- Takes drive from a motor's gear to the countershaft of a scrubbing brush, and reverses it at equal speed: 96 rpm, running wet in sea water.
- The mating gear has 36 teeth of module 1.5 and a 20 degree pressure angle, 54 mm away. Measured outward from the countershaft's shoulder, its teeth lie from 4 to 13 mm.
- Beyond the shoulder the shaft is a hexagon, 9.9 mm across flats and 13.2 mm long. A 12 mm washer and an end screw close it.
- The gear must slide off by hand when a belt is changed.
- Torque is about 0.8 N m in work, and 3.3 N m for a moment if the brush jams.
- 400 a year.

Equal speed at 54 mm centres fixes 36 teeth of module 1.5. What remains is material, width and hub.

Acetal runs in water without grease and doesn't rust. The blank is turned, the teeth are hobbed, and the bore is broached. The face is 9 mm wide, as the mating gear's. A jam puts 3.3 / 0.027 = 122 N on the teeth. With a form factor of 0.38 that is 122 / (9 x 1.5 x 0.38) = 24 MPa at the root, which acetal takes for a moment; normal work gives about 6 MPa.

Each tooth is thinned by 0.15 mm, so that swelling and grit don't jam the mesh. A hub 22 mm across and 4 mm long sets the teeth opposite their mates. The 10 mm hexagonal bore has 0.1 mm of play and a chamfer at both ends, so the gear slides on and off by hand with no key to lose. At 13 mm it stays 0.2 mm short of the shaft's end, and the screw clamps steel.

The model, in FreeCAD:

```python
"""Gear."""

from math import acos, cos, pi, radians, sin, tan
import FreeCAD as App
import Part
from FreeCAD import Vector

MODULE = 1.5
GEAR_TEETH = 36
BACKLASH = 0.15
GEAR_HUB = 4
GEAR_W = 9
GEAR_HUB_D = 22
HEX_AF = 10
HEX_LEAD_IN = 0.5
ORIGIN, AXIS_Z = Vector(0, 0, 0), Vector(0, 0, 1)


def turned(outside):
    """A round piece from its outside, from bottom to top."""
    points = [*outside, (0, outside[-1][1]), (0, outside[0][1]), outside[0]]
    section = Part.Face(Part.makePolygon([Vector(x, 0, z) for x, z in points]))
    return section.revolve(ORIGIN, AXIS_Z, 360)


def hexagon(flats):
    radius = flats / 2 / cos(pi / 6)
    corners = [Vector(radius * cos(k * pi / 3), radius * sin(k * pi / 3), 0) for k in range(6)]
    return Part.Face(Part.makePolygon([*corners, corners[0]]))


def hexagon_bore(length):
    """A broached bore with a lead-in at both ends."""
    small, large, height = HEX_AF / 2 - HEX_LEAD_IN, HEX_AF / 2 + HEX_LEAD_IN, 2 * HEX_LEAD_IN
    bottom = Part.makeCone(large, small, height)
    top = Part.makeCone(small, large, height, Vector(0, 0, length - height))
    return hexagon(HEX_AF).extrude(Vector(0, 0, length)).multiFuse([bottom, top])


GEAR_OUTSIDE = [(GEAR_HUB_D / 2 - 0.5, 0), (GEAR_HUB_D / 2, 0.5), (GEAR_HUB_D / 2, GEAR_HUB), (MODULE * (GEAR_TEETH / 2 + 1), GEAR_HUB), (MODULE * (GEAR_TEETH / 2 + 1), GEAR_HUB + GEAR_W)]


def spline(points):
    curve = Part.BSplineCurve()
    curve.interpolate(points)
    return curve.toShape()


def gear_gap():
    """The gap between two involute teeth, about +x turned by half a pitch."""
    pitch = MODULE * GEAR_TEETH / 2
    base, root = pitch * cos(radians(20)), pitch - 1.25 * MODULE
    roll = lambda r: tan(acos(min(base / r, 1))) - acos(min(base / r, 1))
    half = lambda r: pi / (2 * GEAR_TEETH) + BACKLASH / (2 * pitch) - roll(pitch) + roll(r)
    flank = lambda side: [Vector(r * cos(pi / GEAR_TEETH + side * half(r)), r * sin(pi / GEAR_TEETH + side * half(r)), GEAR_HUB) for r in (root + k * 2.4 * MODULE / 6 for k in range(7))]
    left, right = flank(1), flank(-1)
    return Part.Face(Part.Wire([
        spline(left),
        Part.makeLine(left[-1], right[-1]),
        spline(right),
        Part.makeLine(right[0], left[0]),
    ]))


def gear_gaps():
    gap = gear_gap().extrude(Vector(0, 0, GEAR_W))
    return [gap.rotated(ORIGIN, AXIS_Z, k * 360 / GEAR_TEETH) for k in range(GEAR_TEETH)]


gaps, bore = gear_gaps(), hexagon_bore(GEAR_HUB + GEAR_W)
# Half a pitch of turn puts the seam of the round piece in a gap, so every tooth tip is one face
part = turned(GEAR_OUTSIDE).rotated(ORIGIN, AXIS_Z, 180 / GEAR_TEETH)
part = part.cut(gaps)
part = part.cut(bore)

result = part
Part.show(result)
```
